A strap winch hangs under a steel bracket, and one of these on each side of its gearbox carries the shaft; 100 are needed a year. Take the shaft's axis on the gearbox face as datum. The shaft is 12 mm and runs in a 6001 bearing, 28 x 8 mm. The gearbox has two M4 threads 19 mm below the axis and 19 mm to either side. The bracket's underside is 62 mm above the axis; two M5 screws come down through it, 18 mm to either side and 6 mm out from the gearbox. The strap spool's boss meets the bearing's inner ring 12 mm out, and its flange, 68 mm across, turns 15 mm out. If one strap goes slack, the bearing sees about 320 N. The blocks also keep the gearbox from turning, against up to 7.1 N m.

One block has to hold the bearing, hang from the bracket and carry the gearbox, so I mill it from 6061 plate and need no separate bearing housing. It is 12 mm thick: that brings the bearing's face level with the spool's boss and leaves 3 mm to the turning flange.

The bearing sits in an 8 mm deep press seat on the spool's side. Behind it a 4 mm shoulder with a 24 mm bore backs the outer ring only. The block is 52 mm wide, 12 mm more than the seat needs on each side, and reaches 26 mm below the axis to take in the gearbox screws, which pass through 4.5 mm holes. These screws must have button heads: their heads lie behind the spool's flange, and at 2.2 mm high they clear it by 0.8 mm, where a 4 mm cap head would strike it. Two M5 threads 12 mm deep are cut into the top edge. They share 320 N, and if one block took all the gearbox's torque, 7.1 N m over their 36 mm spacing would add 197 N to one of them. That makes about 360 N on one screw, a small load for M5 in aluminium, and they let the whole winch be screwed on from above.

The part in build123d (millimetres):

```python
"""Winch block. The shaft's axis is z; z = 0 lies on the gearbox, y is the height."""

from build123d import *

SIDES = (-1, 1)
CLEAR = {2: 2.4, 3: 3.4, 4: 4.5, 5: 5.5, 6: 6.6}  # clearance holes, ISO 273 medium
PITCH = {2: 0.4, 3: 0.5, 4: 0.7, 5: 0.8, 6: 1.0, 8: 1.25}
BEARINGS = {"6000": (10, 15.1, 26, 8), "6001": (12, 17.1, 28, 8), "6802": (15, 17.9, 24, 5), "6805": (25, 28.8, 37, 7)}  # bore, inner ring, outside, width
PRESS = 0.01  # bearing seats are M7, and their shafts j6
COVER_LOW = -119
COVER_RIM = 3
BASE_LOW = COVER_LOW + COVER_RIM
BRACKET_T = 2
WINCH_Z = -180
GEARBOX_SCREW = 19
BLOCK_T, BLOCK_L, BLOCK_LOW, BLOCK_SCREW_Y, BLOCK_THREAD = 12, 52, -26, 18, 12
X, Y, Z = Vector(1, 0, 0), Vector(0, 1, 0), Vector(0, 0, 1)


def facing(at, way, x=None):
    """A place whose z points along way."""
    way = Vector(way)
    return Location(Plane(origin=at, z_dir=way, x_dir=x or (Y if abs(way.X) > 0.5 else X)))


def outline(points):
    """A flat face through these corners."""
    face = Face(Wire.make_polygon(points))
    return face if face.normal_at().Z > 0 else -face


def half_section(*points):
    """Half the section of a round piece, from (diameter, z), ready to revolve about z."""
    return Plane.XZ * outline([(d / 2, z) for d, z in points])


def tap_drill(d):
    return round(d - PITCH[d], 1)


def drilled_depth(d, depth):
    return depth + 3 * PITCH[d]


def tapped(d, depth):
    """A blind thread below z = 0, with its tap drill running three pitches on."""
    core, floor = tap_drill(d), -drilled_depth(d, depth)
    with BuildPart() as hole:
        revolve(half_section((0, 0), (d, 0), (d, -depth), (core, -depth), (core, floor), (0, floor - 0.3 * core)), Axis.Z)
    return hole.part


def bearing_seat(size):
    """Diameter and depth."""
    return BEARINGS[size][2] - PRESS, BEARINGS[size][3]


BLOCK_TOP = BASE_LOW - BRACKET_T - WINCH_Z
GEARBOX_HOLES = [(side * GEARBOX_SCREW, -GEARBOX_SCREW) for side in SIDES]


def winch_block_blank():
    with BuildSketch() as blank:
        with Locations((0, BLOCK_LOW)):
            Rectangle(BLOCK_L, BLOCK_TOP - BLOCK_LOW, align=(Align.CENTER, Align.MIN))
        fillet(blank.vertices().group_by(Axis.Y)[0], 5)
    return blank.face()


seat, width = bearing_seat("6001")
with BuildPart() as block:
    extrude(winch_block_blank(), amount=BLOCK_T, dir=Z)
    with Locations((0, 0, BLOCK_T)):
        CounterBoreHole(seat / 2 - 2, seat / 2, width)
    with Locations(*GEARBOX_HOLES):
        Hole(CLEAR[4] / 2)
    with Locations(*[facing((side * BLOCK_SCREW_Y, BLOCK_TOP, BLOCK_T / 2), Y) for side in SIDES]):
        add(tapped(5, BLOCK_THREAD), mode=Mode.SUBTRACT)

result = block.part
```
